An emergency stop button sits on the rounded upper corner of a robot suitcase, where the shell's outside has a radius of about 69.5 mm and, from 21 mm in front of the button's axis, also curves away toward the case's face; it needs a flat seat there and the yellow ground that such buttons must have. The button has a 40 mm red head, a 29.5 mm collar that must sit flat, and a 22 mm threaded neck 13 mm long, which also has to pass the 1.8 mm shell, a levelling piece inside and a 6 mm nut, so at the neck no more than 2 mm is left for this part. People strike it with the palm; ten are made a year.

The neck sets the thickness. Shell, inner piece and nut use up most of its 13 mm, so the plate is only 1 mm thick there, on the crown of the corner.

From there its underside follows the shell, while the top stays flat. At the edge across the curve the shell has fallen away by 6.8 mm, and the plate is 7.8 mm thick. It bears on the shell all over, and a palm's blow goes straight into the corner.

A diameter of 60 mm leaves a yellow ring 10 mm wide round the 40 mm head. The hole is 22.3 mm for the neck, and the button's own nut clamps the plate, so it has no screws.

A disc with one flat and one curved face is quick to print in PA12 powder, and the nylon takes a yellow dye that doesn't chip as paint would. The top edge has a 0.3 mm chamfer.

The model, in FreeCAD:

```python
"""Stop plate. The button's yellow ground; it levels the shell's corner outside."""

import math
import FreeCAD as App
import Part
from FreeCAD import Vector


def tan(angle):
    return math.tan(math.radians(angle))


SHELL_DEPTH = 100
DRAFT = 3
TOP_R = 72
EDGE_R = 33
STOP_Y = 52
STOP_HOLE = 22.3
STOP_PLATE_D = 60
STOP_PLATE_T = 1


def shrink_at(y):
    """How far a shell's drafted wall lies inside its rim."""
    return (SHELL_DEPTH - y) * tan(DRAFT)


def tub_corner():
    """The shell's upper corner as a full round, its axis along y."""
    body = Part.makeCone(TOP_R - shrink_at(0), TOP_R, SHELL_DEPTH)
    body = body.makeFillet(EDGE_R, [e for e in body.Edges if e.CenterOfMass.z < 0.001])
    return body.rotated(Vector(0, 0, 0), Vector(1, 0, 0), -90)


# The plate's seat, seen from the corner's axis
STOP_SPOT = App.Placement(
    Vector(0, STOP_Y, TOP_R - shrink_at(STOP_Y)),
    App.Rotation(Vector(1, 0, 0), DRAFT),
)

case = tub_corner().transformed(STOP_SPOT.inverse().toMatrix())
plate = Part.makeCylinder(
    STOP_PLATE_D / 2, STOP_PLATE_D / 4, Vector(0, 0, STOP_PLATE_T - STOP_PLATE_D / 4)
)
plate = plate.makeChamfer(
    0.3, [e for e in plate.Edges if e.CenterOfMass.z > STOP_PLATE_T - 0.001]
)
plate = plate.cut(case)
plate = plate.cut(
    Part.makeCylinder(STOP_HOLE / 2, STOP_PLATE_D, Vector(0, 0, -STOP_PLATE_D / 2))
)

result = plate
Part.show(result)
```
